Users of a hand pipette read the set volume through this part, from four number wheels 8.7 mm across and spaced 5.3 mm in height. Measured forward from the pipette's axis, the wheels reach 12.75 mm, the handle's curved surface lies at 15 mm, the cover has rear seats at 12.6 mm along both sides of an opening 8 mm wide and 21.5 mm high with 0.8 mm corners, and two plates of the counter frame stop at 11.5 mm, just beyond the opening's upper and lower ends. The part enters from behind before the counter is there to back it, must lie flush with the handle and mark the decimal place 5.8 mm below the opening's centre, and has to stay clear through 70% ethanol and steam at 121 °C, at 40,000 a year.

It must be clear and bear steam at 121 °C, where acrylic would soften, so I use PSU from a polished mould, gated at a flange that the cover hides.

The front follows the handle's curve. Behind it a channel 6.2 mm wide takes the wheels, which stand further forward than the seats. That leaves 0.7 mm of air before the drums and 1.55 mm of plastic at the middle, so the figures sit close behind the surface.

The channel splits the flange into two upright strips, 1 mm thick and 25.5 mm high. They bear on the cover's seats, so the window can't be pulled out forward. Their backs end 0.1 mm from the counter frame's plates, so it can't be pushed in either. Until the counter is there, 0.04 mm of press in the opening keeps the window in place.

Two grooves, 0.4 mm high, mark the decimal place at the sides and leave the figures free.

CAD program (build123d, mm):

```python
"""Window."""

import functools
import math
from build123d import *

HANDLE_H = 96.5
HANDLE = [  # height, half width, front, back, fullness of the front
    (0, 13.6, 14.9, 14.6, 2.1), (12, 13.7, 14.9, 14.6, 2.1), (24, 13.4, 15, 14.5, 2.25), (36, 12.8, 15, 14.3, 2.45), (48, 12.5, 15, 14.1, 2.6),
    (60, 12.55, 15, 14.1, 2.6), (72, 12.55, 15, 14.1, 2.6), (84, 12.3, 15, 13.8, 2.6), (HANDLE_H, 12.1, 15, 13.5, 2.6)]
WINDOW_W, WINDOW_H, WINDOW_Z, WINDOW_Y = 8, 21.5, 65, -12.6
BAY_Z = 52.6
MODULE = 0.4
DRIVE_GEAR = (35, -0.5, 7.3, 6.3)
SHAFT_GEAR = (7, 0.5, 1.88, 0.98)
COUNTER_Y = -MODULE * (DRIVE_GEAR[0] + SHAFT_GEAR[0]) / 2
PLATE_T = 1.4
DRUM_R = 4.35
COUNTER_Z = BAY_Z + PLATE_T + 0.05
CARRY_TOP = 5.15


def polar(r, angle):
    return r * math.cos(math.radians(angle)), r * math.sin(math.radians(angle))


def oval(z, half, front, back, full=2.0):
    """The handle's section: an ellipse behind, fuller in front."""
    points = []
    for angle in range(90, 450, 15):
        c, s = polar(1, angle)
        depth, n = (back, 2) if s > 0 else (front, full)
        r = (abs(c / half) ** n + abs(s / depth) ** n) ** (-1 / n)
        points.append(Vector(r * c, r * s, z))
    return Face(Wire([Edge.make_spline(points, periodic=True, parameters=list(range(25)))]))


def rounded(plane, w, h, radius):
    with BuildSketch(plane) as outline:
        RectangleRounded(w, h, radius)
    return outline.sketch


def front(y, z):
    """A plane across y that looks toward the front."""
    return Plane((0, y, z), x_dir=(1, 0, 0), z_dir=(0, -1, 0))


@functools.cache
def handle_body():
    return Solid.make_loft([oval(*row).outer_wire() for row in HANDLE])


def drum_room():
    """A channel behind the window for the counter's wheels."""
    return Solid.make_box(6.2, 3, WINDOW_H + 8, Plane((-3.1, COUNTER_Y - DRUM_R - 0.7, WINDOW_Z - WINDOW_H / 2 - 4)))


with BuildPart() as window:
    extrude(rounded(front(WINDOW_Y, WINDOW_Z), WINDOW_W + 0.04, WINDOW_H + 0.04, 0.8), 4)
    add(handle_body(), mode=Mode.INTERSECT)
    extrude(rounded(front(WINDOW_Y, WINDOW_Z), WINDOW_W + 2, WINDOW_H + 4, 0.5), -1)
    add(drum_room(), mode=Mode.SUBTRACT)
    with Locations(*[(side * WINDOW_W / 2, -15.4, COUNTER_Z + CARRY_TOP) for side in (-1, 1)]):  # decimal line
        Box(3, 2, 0.4, mode=Mode.SUBTRACT)

result = window.part
```
